A 10 kV coil is cast in epoxy. This part reinforces the resin outside the winding, so that it doesn't crack as the coil heats and cools.

Datum: the coil's centre, terminals toward -y.

- The winding's outside is an oval, radius 175.5 about centres at y = ±60. The casting's surface lies at radius 180, and its ends at z = ±240.
- Winding leads 5.5 thick come out toward -y: at z = 0 with x = ±11, ±25 and ±39; at x = -25, z = 220; and at x = 25, z = -220.
- The winding has gaps at z = 0, ±57.5, ±110 and ±162.5. Nine upright spacers, 10 wide, divide each gap into bays. Resin must fill every bay.
- Plain resin must cover the part everywhere at the casting's surface.
- 900 coils are cast each year.

The reinforcement has to take hoop tension and let resin through. Glass mesh wound round the finished winding does both, and the casting resin soaks it.

I build it 2.5 thick. That leaves 2 mm of plain resin outside it, so no glass reaches the surface. It is 460 high, with 10 mm of resin beyond each end.

It runs unbroken round the coil, because a seam at the leads would cut the hoop just where the resin is weakened. Each lead gets its own punched hole instead. The holes are 8 for a lead of 5.5, and the closest ones, 14 apart, keep 6 mm of mesh between them.

The resin runs through the open weave into every bay. The program stands for that with one drawn opening of 5 mm beside each spacer in each of the seven gaps, 63 in all. These aren't punched: that would only cut hoop strands.

CAD program (build123d, mm):

```python
"""Outer mesh."""

from functools import cache
from build123d import *

TAP_TURNS = 26
HV_STRIP = (3.15, 1.5)
COIL_H = 480
OVAL = 60
FLAT_BLEND = 10
BOSS_Y = 270
SECTION_GAP, BREAK_GAP, SECTION_IN, SECTION_OUT = 6, 16, 155, 175.5
SECTION_H = 46.5  # a layer is a helix, one strip higher than its turns: 14 x 3.27, and 0.7 of play
LAYER_TURNS, ENAMEL = 13, 0.12
SECTIONS = [(11, 0.25), (11, 0.25), (11, 0.25), (9, 0.7)]  # from the break to the line end: layers, and the DMD between them
SECTION_Z = [BREAK_GAP / 2 + k * (SECTION_H + SECTION_GAP) for k in range(len(SECTIONS))]
LAYER_T = HV_STRIP[1] + ENAMEL
OUTER_MESH_T, MESH_H, MESH_HOLE, MESH_PORE = 2.5, 460, 8, 5  # glass mesh over the sections
COMB_R = 152
COMB_W = 10
COMB_PITCH = 43
TAIL_PITCH = 14
TAP_PITCH = 50
TAPS = [((-1) ** (k + 1) * TAP_PITCH / 2, (2.5 - k) * TAP_PITCH / 2) for k in range(6)]  # the left column taps the upper half winding
BOTH = (-1, 1)


def oval(r, flat=None):
    """A coil's outline; if flat is given, its +y end is cut flat at y = flat."""
    with BuildSketch() as outline:
        SlotCenterToCenter(2 * OVAL, 2 * r, rotation=90)
        if flat:
            with Locations((0, flat)):
                Rectangle(2 * r, r, align=(Align.CENTER, Align.MIN), mode=Mode.SUBTRACT)
            fillet(outline.vertices().group_by(Axis.Y)[-1], FLAT_BLEND)
    return outline.sketch


def radial(angle, r, way=-1):
    """On the oval's end toward way, angle from its middle toward +x; x points outward."""
    return Pos(0, way * OVAL, 0) * Rot(0, 0, way * (90 - angle)) * Pos(r, 0, 0)


def cross_holes(d, places):
    """Circles at (x, z), to be cut along y."""
    with BuildSketch(Plane.XZ) as circles:
        with Locations(*places):
            Circle(d / 2)
    return circles.sketch


def oval_tube(outside, inside, height=COIL_H):
    with BuildPart() as part:
        extrude(outside, height / 2, both=True)
        extrude(inside, height / 2, both=True, mode=Mode.SUBTRACT)
    return part.part


COMBS = [radial(k * COMB_PITCH, COMB_R, way) for way in BOTH for k in range(-2, 3) if k or way > 0]  # none where the tails come out
FIRST_LAYER_R, LAST_LAYER_R = SECTION_IN + LAYER_T / 2, SECTION_OUT - LAYER_T / 2
TAP_STEP_R = TAP_TURNS // LAYER_TURNS * (LAYER_T + SECTIONS[0][1])
TAP_EXITS = [(TAPS[2][0] + (k - 1) * TAIL_PITCH, LAST_LAYER_R - k * TAP_STEP_R) for k in range(3)]  # x, radius
LINE_EXIT = (TAPS[2][0], FIRST_LAYER_R)


@cache
def make_outer_mesh():
    """It runs unbroken round every section. The tails pass through small holes in the break and beyond the end sections"""
    tails = [(LINE_EXIT[0], SECTION_Z[-1] + SECTION_H + BREAK_GAP / 2), *[(x, 0) for x, _ in TAP_EXITS]]
    gaps = [0, *[s * (z - SECTION_GAP / 2) for z in SECTION_Z[1:] for s in BOTH]]
    with BuildPart() as part:
        add(oval_tube(oval(SECTION_OUT + OUTER_MESH_T), oval(SECTION_OUT), MESH_H))
        extrude(cross_holes(MESH_HOLE, [(s * x, s * z) for x, z in tails for s in BOTH]), BOSS_Y, mode=Mode.SUBTRACT)
        # The resin runs through the open weave into the gaps between the sections; one opening a bay is drawn
        with Locations(*[comb * Pos(SECTION_OUT - COMB_R, COMB_W, z) * Rot(0, 90, 0) for comb in COMBS for z in gaps]):
            Cylinder(MESH_PORE / 2, 3 * OUTER_MESH_T, mode=Mode.SUBTRACT)
    return part.part


result = make_outer_mesh()
```
